One servo has to turn two animatronic eyes by the same angle, 30° to each side. This bar joins its horn to both eyes.

Seen from above, the eyes' pan axes are 76 mm apart and the servo's shaft stands midway on the same line. Each eye has a lever with its pin 14 mm behind its axis, for an M2.5 screw that is locked in the lever. The horn's pin is also 14 mm behind its shaft; a 2 mm screw is locked in it. Levers and horn end at the same height, and the bar lies on top of them.

The eyes are hollow balls, open at the back. At 30° the rear edge of an eye reaches 9.6 mm behind the line of the axes, at the bar's height and on the side toward the other eye.

The servo stalls at 0.18 N m. The kit is used indoors, and 300 bars are needed a year.

With three equal levers, a rigid bar with its holes in one line makes two parallelograms, and both eyes copy the horn 1:1. The holes are 38 mm to each side of the middle one: 2.8 mm for the M2.5 screws and 2.3 mm for the 2 mm screw, so the bar turns on all three.

A straight bar 7 mm wide does not fit. At 30° the pins are 14 × cos 30° = 12.1 mm behind the axes, so its front edge would be at 8.6 mm and the eye's rear edge at 9.6. The bar therefore runs 9.3 mm behind its pins, with a curved arm at each end and an 8 mm tongue to the horn.

With the eyes straight ahead, stall gives 0.18 / 0.014 = 12.9 N. Over the 9.3 mm offset that is 120 N mm; if one eye jams, the 7 × 2.6 mm arm sees 5.7 MPa. PLA carries several times that, which leaves room for the oblique forces at 30°. The bar is filament printed flat and solid, so the layers lie in the plane of the load.

The part in CadQuery (millimetres):

```python
"""Pan bar. Origin on its underside, at the tongue's pivot."""

import cadquery as cq

EYE_X = 38
M25_FREE = 2.8
ST2_FREE = 2.3
BAR_T = 2.6
BAR_W = 7
BAR_BACK = 9.3
TONGUE_W = 8

TONGUE_FILLET = 3.5

bend_x = EYE_X - BAR_BACK
eye_in, eye_out = EYE_X - BAR_W / 2, EYE_X + BAR_W / 2
front, back = BAR_BACK - BAR_W / 2, BAR_BACK + BAR_W / 2
tongue_x = TONGUE_W / 2

bar = (
    cq.Workplane("XY")
    .moveTo(-bend_x, back)
    .lineTo(bend_x, back)
    .tangentArcPoint((eye_out, 0), relative=False)
    .tangentArcPoint((eye_in, 0), relative=False)
    .tangentArcPoint((bend_x, front), relative=False)
    .lineTo(tongue_x + TONGUE_FILLET, front)
    .tangentArcPoint((tongue_x, front - TONGUE_FILLET), relative=False)
    .lineTo(tongue_x, 0)
    .tangentArcPoint((-tongue_x, 0), relative=False)
    .lineTo(-tongue_x, front - TONGUE_FILLET)
    .tangentArcPoint((-tongue_x - TONGUE_FILLET, front), relative=False)
    .lineTo(-bend_x, front)
    .tangentArcPoint((-eye_in, 0), relative=False)
    .tangentArcPoint((-eye_out, 0), relative=False)
    .tangentArcPoint((-bend_x, back), relative=False)
    .close()
    .extrude(BAR_T)
    .faces(">Z")
    .edges()
    .chamfer(0.4)
)

eyes = (
    cq.Workplane("XY")
    .pushPoints([(-EYE_X, 0), (EYE_X, 0)])
    .circle(M25_FREE / 2)
    .extrude(BAR_T)
)
pivot = cq.Workplane("XY").circle(ST2_FREE / 2).extrude(BAR_T)

result = bar.cut(eyes).cut(pivot)
```
